At each fingertip of a training glove, a 0.6 mm braided cord ends in a knot and pulls back toward the hand with up to 65 N. This part passes that pull into a printed nylon block. The block has a bore 3.4 mm in diameter and 3 mm deep, in the floor of a cavity 10.4 × 7.6 mm that is open to the front and at least 5.5 mm deep. The cord arrives through a tube with a 1 mm bore, which ends flush with the rear end of the block's bore. The knot must stay within reach of scissors. Eighty a year are needed, four for each glove.

A knot in thin cord bears on about 1 mm², so 65 N gives about 65 MPa, too much for printed nylon. A brass piece takes the knot and spreads the pull.

Its head is 7 mm in diameter, the most that goes into the 7.6 mm cavity with 0.3 mm at each side. Round the bore it bears on 29 mm², which brings the pressure on the nylon down to 65 / 29 = 2.2 MPa. The head is 1.5 mm thick and leaves 4 mm of the shallowest cavity for the knot, in front where scissors reach it.

A 3.3 mm spigot fills the bore's depth and centres the piece, with 0.1 mm for adhesive; a chamfer helps it in. The 1 mm hole is as wide as the tube's bore. All of it is round, so it is turned from bar, and C360 cuts cleanly at this size.

The part in CadQuery (millimetres):

```python
"""Cord anchor. The cord is knotted in front of it, where scissors reach it."""

import cadquery as cq

LEAD = 0.3  # lead-in chamfers
BOND = 0.1  # play in a glued seat
ANCHOR_D, ANCHOR_L, ANCHOR_HEAD, ANCHOR_BORE = 3.4, 3, (7, 1.5), 1

anchor = (
    cq.Workplane("XY")
    .circle((ANCHOR_D - BOND) / 2)
    .extrude(-ANCHOR_L)
    .faces("<Z")
    .edges()
    .chamfer(LEAD)
)
head = cq.Workplane("XY").circle(ANCHOR_HEAD[0] / 2).extrude(ANCHOR_HEAD[1])
bore = (
    cq.Workplane("XY", origin=(0, 0, -ANCHOR_L))
    .circle(ANCHOR_BORE / 2)
    .extrude(ANCHOR_L + ANCHOR_HEAD[1])
)

result = anchor.union(head).cut(bore)
```
